This is the first link of a folding robot arm. It is a hollow body that hides a timing belt and holds the elbow 101.6 mm from the shoulder axis. Heights are from its underside.

At the shoulder, a driven shaft ends at 16.5 mm with a 32 mm flange, a 14 mm pilot, four M3 threads and a dowel on a 12 mm radius. Round the shaft stands a fixed pulley, 56.4 mm across with its belt, up to 15.6 mm. It enters from below, and its four screws, on a 21.8 mm radius, are tightened from above. The 6 mm belt runs at 10.75 mm to the elbow, whose fixed post has a 26 mm foot at 3 mm, held from below by three M3 screws on a 9.8 mm radius. On the way the link carries the belt's idler, on an M2.5 screw 53 mm along from the shoulder axis and 12 mm to one side, and a clip for the vacuum hose, on an M2 screw 64 mm along and 11.5 mm to the other side.

Covers close top and bottom. The next link's lowest point passes at 29.5 mm. Tilt at the shoulder is 2.4 N m. 200 a year.

The shaft's flange sits above the belt, so the link needs two levels: a web over the pulley, and a floor below the belt on the way to the elbow. I mill both from one block of 6061-T6, with the shoulder's bores cut from below and the pockets from above.

A 59 mm bore from below clears the pulley and belt by 1.3 mm. The 4 mm web above it sits on the shaft, and 2.4 N m loads the hardest-pulled of the four M3 screws with about 90 N. Two of the pulley's screws go in through 6.5 mm holes in the web, the other two beside it, where the web stops to let the belt out.

The floor is 3.5 mm thick, with a 0.5 mm recess for the post's foot. Walls are 6.5 mm, which leaves 2 mm of metal each side of the covers' M2.5 threads. At 24 mm high, there is room for a cover below the next link.

CAD program (build123d, mm):

```python
"""Inner link. The web over the shoulder pulley sits on the R shaft; the belt runs out under it. The pulley's screws go in through the web and beside it."""

import math
from build123d import *

def polar(r, angle):
    return r * math.cos(math.radians(angle)), r * math.sin(math.radians(angle))


def ring(r, count, start=0):
    return [polar(r, start + 360 * k / count) for k in range(count)]


def moved(points, by):
    return [(x + by[0], y + by[1]) for x, y in points]


def turned_by(points, angle, by=(0, 0)):
    return moved([tuple((Rot(0, 0, angle) * Pos(x, y)).position)[:2] for x, y in points], by)


PITCH = {2: 0.4, 2.5: 0.45, 3: 0.5, 4: 0.7, 5: 0.8, 6: 1, 8: 1.25}
CLEARANCE = {2: 2.2, 2.5: 2.7, 3: 3.4, 4: 4.5, 6: 6.6}
SUNK_HEAD = 2.24  # ISO 10642, times the thread
LEAD_IN = 0.4
DOWEL_FIT = 0.02  # reamed under size where a dowel is pressed in, over size where it locates
CLIP_ARM = 5.5
ARM_ANGLE = 110.5
SHOULDER_SCREW_R, SHAFT_SCREWS, SHAFT_DOWEL = 21.8, ring(12, 4, 45), (-12, 0)
SHOULDER_SCREWS = ring(SHOULDER_SCREW_R, 4, ARM_ANGLE + 45)
LINK_L = 101.6
INNER_H = 24
INNER_ENDS = (36, 29)
FLOOR_T = 3.5
INNER_WALL = 6.5
WEB = (16.5, 20.5)
WEB_END = 4
WEB_R = 18
ECCENTRIC = 1
INNER_IDLER = (52, 12)
INNER_UNION = (64, -6)
RING_SCREWS = [polar(32.7, a) for a in (80, 147, 213, 280)]
INNER_COVER_SCREWS = [(-32.7, 0), (LINK_L + 25.7, 0), (12, 32), (12, -32), (80, 27.3), (80, -27.3)]
POST_FOOT_D = 26
POST_FOOT_Z = 3
POST_SCREWS = ring(9.8, 3)
DOWN = (Align.CENTER, Align.CENTER, Align.MAX)


def on(z, points=((0, 0),)):
    return [Pos(x, y, z) for x, y in points]


def under(z, points=((0, 0),)):
    return [Pos(x, y, z) * Rot(180, 0, 0) for x, y in points]


def drilled(d, depth):
    Cylinder(d / 2, depth, align=DOWN, mode=Mode.SUBTRACT)


def blind(d, depth, point=140):
    """A drilled hole that ends in the drill's point."""
    drilled(d, depth)
    with Locations((0, 0, -depth)):
        Cone(0, d / 2, d / 2 / math.tan(math.radians(point / 2)), align=DOWN, mode=Mode.SUBTRACT)


def mouth(d, wide):
    Cone(d / 2, wide / 2, (wide - d) / 2, align=DOWN, mode=Mode.SUBTRACT)


def seat(d, depth):
    drilled(d, depth)
    mouth(d, d + 2 * LEAD_IN)


def tapped(m, depth, pitch=None):
    pitch = pitch or PITCH[m]
    drilled(m, depth)
    blind(round(20 * (m - pitch)) / 20, depth + 2 * pitch)


def countersunk(m, depth):
    drilled(CLEARANCE[m], depth)
    mouth(CLEARANCE[m], SUNK_HEAD * m)


def lobes(first, second, z=0):
    """Two circles (x, y, r) and the tangents between them."""
    (x0, y0, r0), (x1, y1, r1) = first, second
    along = math.degrees(math.atan2(y1 - y0, x1 - x0))
    spread = math.degrees(math.acos((r0 - r1) / math.hypot(x1 - x0, y1 - y0)))
    at = lambda c, a: Vector(c[:2]) + Vector(polar(c[2], along + a))
    with BuildSketch(Plane.XY.offset(z), mode=Mode.PRIVATE) as sketch:
        with BuildLine():
            ThreePointArc(at(first, spread), at(first, 180), at(first, -spread))
            Line(at(first, -spread), at(second, -spread))
            ThreePointArc(at(second, -spread), at(second, 0), at(second, spread))
            Line(at(second, spread), at(first, spread))
        make_face()
    return sketch.sketch


def link_shape(ends, z=0):
    return lobes((0, 0, ends[0]), (LINK_L, 0, ends[1]), z)


INNER_POCKET = tuple(r - INNER_WALL for r in INNER_ENDS)
WEB_HOLES, WEB_HOLE_D = [p for p in turned_by(SHOULDER_SCREWS, -ARM_ANGLE) if p[0] < WEB_END], 6.5

with BuildPart() as part:
    extrude(link_shape(INNER_ENDS), amount=INNER_H, dir=(0, 0, 1))
    extrude(link_shape(INNER_POCKET, WEB[1]), amount=INNER_H, dir=(0, 0, 1), mode=Mode.SUBTRACT)
    with BuildSketch(Plane.XY.offset(FLOOR_T)) as sketch:
        add(link_shape(INNER_POCKET))
        with Locations((WEB_END, 0)):
            Rectangle(2 * LINK_L, LINK_L, align=(Align.MIN, Align.CENTER), mode=Mode.INTERSECT)
        Circle(WEB_R, mode=Mode.SUBTRACT)
        fillet(sketch.vertices().group_by(Axis.X)[0], 4.2)
    extrude(amount=INNER_H, mode=Mode.SUBTRACT)
    with Locations(*under(0)):
        seat(2 * INNER_POCKET[0], WEB[0])
    with Locations(*under(WEB[0])):
        seat(14, WEB[1] - WEB[0])
    with Locations(*on(WEB[1], SHAFT_SCREWS)):
        countersunk(3, WEB[1] - WEB[0])
    with Locations(*on(WEB[1], [SHAFT_DOWEL])):
        drilled(3 + DOWEL_FIT, WEB[1] - WEB[0])
    with Locations(*on(WEB[1], WEB_HOLES)):
        drilled(WEB_HOLE_D, WEB[1] - WEB[0])
    with Locations(*on(FLOOR_T, moved([INNER_UNION], (0, -CLIP_ARM)))):
        drilled(2, FLOOR_T)
    with Locations(*on(FLOOR_T, [(LINK_L, 0)])):
        drilled(POST_FOOT_D, FLOOR_T - POST_FOOT_Z)
    with Locations(*under(0, moved(POST_SCREWS, (LINK_L, 0)))):
        countersunk(3, FLOOR_T)
    with Locations(*on(FLOOR_T, moved([INNER_IDLER], (ECCENTRIC, 0)))):
        drilled(2.5, FLOOR_T)
    with Locations(*on(INNER_H, INNER_COVER_SCREWS), *under(0, RING_SCREWS)):
        tapped(2.5, 6.5)

result = part.part
```
